This plate carries the steering axle of a toy car and screws to the car. 20,000 are needed a year. Datum: top face, midway between the steering pivots; x left, y rearward.

- Pivots at (±35, 0): M2 screws from below, each clamping a 4.5 mm washer 3.0 mm above the top face. A knuckle swings round each; its hollow, 7 mm wide, opens downward from 1.2 mm up.
- Gearbox feet: 6 mm round legs at (13.1, 13.7) and (21, −8), and a 5.5 mm hexagon post at (4.2, −13.9). All take 3 mm screws from below, with flush heads 6 × 0.8 mm.
- Chassis: M2.5 screws at (±21, 3.6), (±21, 8.6), (±21, 13.6) and (±15.5, −18.2), and four more on a 5 mm grid, at (−12.5, −1.4), (−12.5, 13.6), (12.5, −1.4) and (12.5, −11.4).
- Load: 22.5 N upward at each wheel, 43.45 mm from the centre.
- Wheel rims run 5.85 mm outboard of the pivots.

Sockets and pivot bosses have to rise from a flat plate, and 20,000 a year pays for a mould, so it is ABS, 3 mm thick. Its rim is bevelled from below and shows 2 mm.

Each pivot stands on an ear 15 mm wide with 5 mm corners. Where the ear reaches that width, 12.45 mm from the wheel's centre, it sees 22.5 × 12.45 / 21 = 13 MPa. The 5 mm inside corners spread the load into the plate. The boss is 3 mm high and 6 mm across, so it fits inside the knuckle's 7 mm hollow and still carries the whole washer.

One leg sits in a round socket with 0.15 mm of play, which locates the gearbox. The other socket is 0.5 mm longer along the line between them: it stops rotation and forgives a small error in spacing. The post needs only a 3.4 mm hole. Wide counterbores 0.8 mm deep take the flat heads.

The model, in build123d:

```python
"""Base."""

from math import atan2, degrees
from build123d import *

DRAFT = 0.5
LEAD_IN = 0.3
M2_HOLE = 2.2
LOW_HEAD, LOW_HEAD_H = 6, 0.8  # low heads lie flush in the base
WASHER_T = 0.3
KINGPIN_SLEEVE_L = 8
M2_HEAD = 4
PLAY = 0.1
BASE_W, BASE_FRONT, BASE_REAR, BASE_R = 52, -22, 19, 5
BASE_T, BASE_BEVEL = 3, 1  # rim and holes are bevelled from below, and show 2 mm
EAR_FRONT, EAR_REAR = -6.6, 8.4  # an ear yields at about 50 N on its wheel, where the car's weight gives 1.6 N
KINGPIN_X = 35
KINGPIN_BOSS_D, KINGPIN_SINK, SINK_PLAY = 6, 0.5, 0.4  # the boss stands inside the knuckle
CHASSIS_HOLE = 2.6  # clears the car's M2.5 screws
CHASSIS_HOLES = [(21, 3.6), (21, 8.6), (21, 13.6), (15.5, -18.2)]  # left half
GRID, GRID_AT = 5, (-12.5, -1.4)
GRID_STEPS = [(0, 0), (0, 3), (5, 0), (5, -2)]  # four holes for a chassis plate with a 5 mm grid
GRID_HOLES = [(GRID_AT[0] + i * GRID, GRID_AT[1] + j * GRID) for i, j in GRID_STEPS]
INNER_HOLE = (4.1, 0.5)
POST_HOLE = 3.4
SOCKET_WALL, SOCKET_H, SOCKET_PLAY, SOCKET_SLIP = 1.1, 1, 0.15, 0.5  # a round socket locates the gearbox, an oblong one clocks it
BEAM = 10
KNUCKLE_Z = 1.2
THRUST_Z = KNUCKLE_Z + BEAM + PLAY  # the wheel lifts the knuckle against a washer here, under the nut
KINGPIN_BOSS_H = THRUST_Z - KINGPIN_SLEEVE_L - WASHER_T
FRONT_POST = (4.2, -13.9)
LEGS = [(13.1, 13.7), (21, -8)]  # moulded on the gearbox; with the post they stand in a triangle
LEG_BEARING = degrees(atan2(LEGS[1][1] - LEGS[0][1], LEGS[1][0] - LEGS[0][0]))
LEG_D = 6
ON_FLOOR = (Align.CENTER, Align.CENTER, Align.MIN)


def both_sides(points):
    return [(side * x, y) for x, y in points for side in (-1, 1)]


def lead_in(d, z, way, size=LEAD_IN):
    """Chamfers the mouth of a hole along z at the current locations; way is 1 at a top face, -1 at a bottom face."""
    with Locations(Pos(0, 0, z - way * size) * Rot(0 if way > 0 else 180, 0, 0)):
        Cone(d / 2, d / 2 + size, size, align=ON_FLOOR, mode=Mode.SUBTRACT)


with BuildPart() as base:
    with BuildSketch(Plane.XY.offset(-BASE_T)) as outline:
        with Locations((0, (BASE_REAR + BASE_FRONT) / 2)):
            Rectangle(BASE_W, BASE_REAR - BASE_FRONT)
        with Locations((0, (EAR_REAR + EAR_FRONT) / 2)):
            Rectangle(2 * (KINGPIN_X + BASE_R), EAR_REAR - EAR_FRONT)
        fillet(outline.vertices(), BASE_R)
    extrude(amount=BASE_T)
    draft(base.faces().filter_by(Plane.XY, reverse=True), Plane.XY, -2 * DRAFT)
    chamfer(base.edges().group_by(Axis.Z)[0], BASE_BEVEL)
    with Locations(*both_sides([(KINGPIN_X, 0)])):
        Cone(KINGPIN_BOSS_D / 2, KINGPIN_BOSS_D / 2 - PLAY, KINGPIN_BOSS_H, align=ON_FLOOR)
    fillet(base.faces().filter_by(Plane.XY).sort_by(Axis.Z)[1].inner_wires().edges(), LEAD_IN)
    with BuildSketch():
        for grow, mode in ((2 * SOCKET_WALL, Mode.ADD), (0, Mode.SUBTRACT)):
            d = LEG_D + SOCKET_PLAY + grow
            with Locations(LEGS[0]):
                Circle(d / 2, mode=mode)
            with Locations(LEGS[1]):
                SlotCenterToCenter(SOCKET_SLIP, d, rotation=LEG_BEARING, mode=mode)
    extrude(amount=SOCKET_H)
    chamfer([e for e in base.edges().filter_by_position(Axis.Z, SOCKET_H, SOCKET_H) if min(e.distance_to((*leg, SOCKET_H)) for leg in LEGS) < LEG_D / 2 + SOCKET_SLIP], LEAD_IN)
    spare_post = (-FRONT_POST[0], FRONT_POST[1])
    for places, d in ((both_sides(CHASSIS_HOLES) + GRID_HOLES, CHASSIS_HOLE), (both_sides([INNER_HOLE]), M2_HOLE), ([spare_post], POST_HOLE)):
        with Locations(*places):
            Hole(d / 2)
            lead_in(d, -BASE_T, -1, 0.8 * BASE_BEVEL)
    for places, d, head, sink in ((both_sides([(KINGPIN_X, 0)]), M2_HOLE, M2_HEAD, KINGPIN_SINK), ([FRONT_POST, *LEGS], POST_HOLE, LOW_HEAD, LOW_HEAD_H)):
        with Locations(*[Pos(x, y, -BASE_T) * Rot(180, 0, 0) for x, y in places]):
            CounterBoreHole(d / 2, (head + SINK_PLAY) / 2, sink)

result = base.part
```
